Last link of a robot arm: it joins the sixth joint to whatever tool the customer bolts on, and houses a small circuit board. z runs along the axis, from the joint side's end face at 0 to the tool face at 45.

- Joint side: a spigot 73 across enters 11 mm. Eight M3 countersunk screws hold it radially at z 5, the first 22.5° from a 3 mm dowel that sits 33.5 off the axis. A rubber band, stretched on a seat 80 across, covers the screws over the first 9.5 mm.
- Tool side: ISO 9409-1-50-4-M6, so face 63, pilot 31.5 H7, four M6 and one 6 mm dowel on a 50 circle.
- Board: 50 across, on two M2.5 pillars on a 42 circle.
- A cable socket M8x1 looks out sideways at z 21, opposite the dowels.
- 10 kg tool load; 70 N m peak.
- Coolant mist. 120 a year.

Socket, pilot and tool face must run true to one axis, so I turn it from 6061 bar and drill it afterwards.

The inside sets the shape. A room 54 across takes the 50 mm board and ends at z 28, which leaves a floor 17 mm thick to the tool face. The M6 threads are 11 deep and their drill goes to 14, so 3 mm stay closed and coolant can't follow a screw to the board. The pilot is 6 deep, leaving 11 mm above it.

Outside, the body is 74 across. Its 10 mm wall gives the M8x1 cable socket a full thread. On the bare round, though, the socket's collar, 12 across, would gape 0.5 mm at its sides, and coolant mist could creep along the thread to the board. So this hole has a flat spot face 13 across and 0.6 deep, on which the collar bears all round; 9.4 mm of wall remain for the thread. A cone widens it to 82 for the joint, where a rebate of 80 seats the rubber band over the screws. At 70 N m each M3 carries 70 / 0.0365 / 8 = 240 N. Toward the tool the last 6 mm step down to the standard's 63.

Paint protects the outside.

The part in build123d (millimetres):

```python
"""Tool flange. The joint side's end face is z = 0 and the tool face z = -45: the brief's z counts downward here."""

import math
from types import SimpleNamespace as Sizes
from build123d import *

PITCH = {2: 0.4, 2.5: 0.45, 3: 0.5, 4: 0.7, 5: 0.8, 6: 1, 8: 1.25, 10: 1.5}
TAP_DRILL = {2.5: 2.05, 3: 2.5, 4: 3.3, 5: 4.2, 6: 5, 8: 6.8, 10: 8.5}
CLEAR = {2.5: 2.9, 3: 3.4, 4: 4.5, 5: 5.5, 6: 6.6, 8: 9, 10: 11}
SUNK_HEAD, SUNK_DEPTH = 2.24, 0.25  # ISO 10642: head over thread, and how far it lies under the face
LEAD = 0.4
REAM_STOCK = 0.2
FLANGE_REACH = 94
SEAM_GAP = 1
SEAM_S = Sizes(name="Small", d=82, rebate=80, width=9.5, row=5, spigot=73, depth=11, bore=61, screw=3, length=8, count=8, dowel=3)
DOWEL_OUT = 4
DOWEL_PLAY = 0.1
PILLARS_FROM = 45
BOARD_S = Sizes(name="Small", d=66, hole=10, pcd=59, posts=(4, PILLARS_FROM), screw=2.5, notch=(25, 14), pegs={"motor": (0,), "hub": (-2.35, 2.35)}, bridge=(-5.5, -7),
                plugs={"hub": (-18.5, 0, 2.8), "hub link": (-10, -13.5, 1.4), "rim": (15, 11.5, 2.6), "rim link": (9, 25, 1.4), "motor": (15, -13, 2.8), "brake": (17, -0.5, 2.8),
                       "motor encoder": (-19, 12.5, 1.5), "output encoder": (12, -25, 1.5)})
BOARD_TOOL = Sizes(name="Tool", d=50, hole=0, pcd=42, posts=(2, 90), screw=2.5, notch=(20, 10), pegs={}, plugs={"hub link": (-9, 0, 1.4), "switches": (15, 0, 2)})
STACK_S = Sizes(name="Small", out=48, gear_back=-22, web=(-21, -9), seal=(22, 28), front=(20, 32, 7), rear=(17, 26, 5), bearings=(6804, 6803),
                wave_back=-35, wave_web=3, nose=16, flange=(33, 4), wave_pcd=26, wave_screw=(2.5, 6), bore=11, tube=(10, 8), tube_seat=9.5, nose_seal=22,
                stator=55, core=(-4, 8), winding=4, rotor=32, plate=(13, 19), plate_d=69, plate_pcd=61, plate_screw=(3, 12),
                brake=(40, 14), brake_pcd=35, brake_screw=(2.5, 30), hub=16, flats=14.6, encoder=5, ring_seat=14, set_screw=(2, 3),
                board=BOARD_S, pillars=(28, 6), cap_screw=8, way=(12, 19.5), lead=2, phase=1.4,
                motor="0.55 N m 170 W", hold=0.7, grams=dict(stator=130, rotor=40, brake=80, disc=10, encoder=9, ring=4))
FLANGE_LENGTH = FLANGE_REACH - STACK_S.out - SEAM_GAP
FLANGE_FACE, FLANGE_PILOT, FLANGE_PCD, FLANGE_SCREW, FLANGE_DOWEL = 63, 31.5, 50, 6, 6  # ISO 9409-1-50-4-M6
FLANGE_D, FLANGE_ROOM, FLANGE_NECK = 74, 54, (12.5, 15)  # below its seam
FLANGE_STEP = 6
FLANGE_FLOOR = 17
TOOL_PLUG_AT = 21
TOOL_PLUG_THREAD = (8, 1)
TOOL_PLUG_FLAT = (13, 0.6)  # spot face for the socket's collar, 12 across: its width and depth
UNDER = (Align.CENTER, Align.CENTER, Align.MAX)


def broken(corners):
    """A closed half section of (diameter, z) corners as (diameter, z, arc radius); a third number chamfers the corner, a negative one rounds it."""
    points, out = [Vector(c[0] / 2, c[1]) for c in corners], []
    for k, (d, z, *size) in enumerate(corners):
        if not size:
            out.append((d, z, 0))
            continue
        back, ahead = ((points[n % len(points)] - points[k]).normalized() for n in (k - 1, k + 1))
        leg = size[0] if size[0] > 0 else -size[0] / math.tan(math.radians(back.get_angle(ahead) / 2))
        start, end = points[k] + back * leg, points[k] + ahead * leg
        out += [(2 * start.X, start.Y, 0), (2 * end.X, end.Y, 0 if size[0] > 0 else math.copysign(size[0], back.cross(ahead).Z))]
    return out


def half_section(corners, plane=Plane.XZ):
    """The sketch that is revolved into a round piece."""
    points = broken(corners)
    with BuildSketch(plane) as sketch:
        with BuildLine():
            for (d0, z0, _), (d1, z1, radius) in zip(points[-1:] + points, points):
                if radius:
                    RadiusArc((d0 / 2, z0), (d1 / 2, z1), radius)
                elif math.hypot(d1 - d0, z1 - z0) > 1e-6:
                    Line((d0 / 2, z0), (d1 / 2, z1))
        make_face()
    return sketch.sketch


def drilled(d, depth):
    Cylinder(d / 2, depth, align=UNDER, mode=Mode.SUBTRACT)


def tapped(d, depth):
    """A blind thread, drilled three pitches deeper."""
    drilled(d, depth)
    drilled(TAP_DRILL[d], depth + 3 * PITCH[d])


def reamed(d, depth):
    drilled(d, depth)
    drilled(d - REAM_STOCK, depth + 1)


def circle(pcd, count, start=0):
    return PolarLocations(pcd / 2, count, start_angle=start)


def facing_down(z):
    return Location((0, 0, z), (180, 0, 0))


def seam_screws(seam, d):
    """Where the radial screws pass that diameter; the socket's end face is z = 0, and it opens toward +z."""
    return [Rot(0, 0, (k + 0.5) * 360 / seam.count) * Location((d / 2, 0, -seam.row), (0, 90, 0)) for k in range(seam.count)]


def seam_dowel(seam):
    return Pos((seam.spigot + seam.bore) / 4, 0, -seam.depth)


def socket_section(seam, z):
    """From the outside over the rebate and the end face, down to the shoulder."""
    return [(seam.d, z - seam.width), (seam.rebate, z - seam.width), (seam.rebate, z), (seam.spigot, z, LEAD), (seam.spigot, z - seam.depth)]


def socket_holes(seam, at):
    sink = SUNK_HEAD * seam.screw + 2 * SUNK_DEPTH
    with Locations([at * p for p in seam_screws(seam, seam.rebate)]):
        drilled(CLEAR[seam.screw], (seam.rebate - seam.spigot) / 2 + 1)
        with Locations(Location((0, 0, 0.3), (0, 0, 45))):
            Cone(seam.screw / 2, sink / 2 + 0.3, (sink - seam.screw) / 2 + 0.3, align=UNDER, mode=Mode.SUBTRACT)
    with Locations(at * seam_dowel(seam)):
        reamed(seam.dowel + DOWEL_PLAY, DOWEL_OUT + 1)


PILLAR_STUD = 6


def tool_flange_section():
    s, face = SEAM_S, -FLANGE_LENGTH
    return [(0, face + 6), (FLANGE_PILOT, face + 6), (FLANGE_PILOT, face, LEAD), (FLANGE_FACE, face, 0.5), (FLANGE_FACE, face + FLANGE_STEP), (FLANGE_D, face + FLANGE_STEP, 2),
            (FLANGE_D, -FLANGE_NECK[1]), (s.d, -FLANGE_NECK[0]), *socket_section(s, 0), (FLANGE_ROOM, -s.depth, 0.3), (FLANGE_ROOM, face + FLANGE_FLOOR), (0, face + FLANGE_FLOOR)]


TOOL_PLUG = Location((-FLANGE_D / 2, 0, -TOOL_PLUG_AT), (0, -90, 0))
TOOL_FLOOR = Location((0, 0, FLANGE_FLOOR - FLANGE_LENGTH), 180)

with BuildPart() as part:
    revolve(half_section(tool_flange_section()), Axis.Z)
    with Locations(facing_down(-FLANGE_LENGTH)):
        with circle(FLANGE_PCD, 4, 45):
            tapped(FLANGE_SCREW, 11)
        with Locations((FLANGE_PCD / 2, 0)):
            reamed(FLANGE_DOWEL, 7)
    with Locations(TOOL_PLUG):
        drilled(TOOL_PLUG_THREAD[0], (FLANGE_D - FLANGE_ROOM) / 2 + 1)
        with Locations((0, 0, 1)):  # from outside the round, as it also nicks the cone's foot
            drilled(TOOL_PLUG_FLAT[0], TOOL_PLUG_FLAT[1] + 1)
    with Locations(TOOL_FLOOR), circle(BOARD_TOOL.pcd, *BOARD_TOOL.posts):
        tapped(BOARD_TOOL.screw, PILLAR_STUD + 1)
    socket_holes(SEAM_S, Location())

result = part.part
```
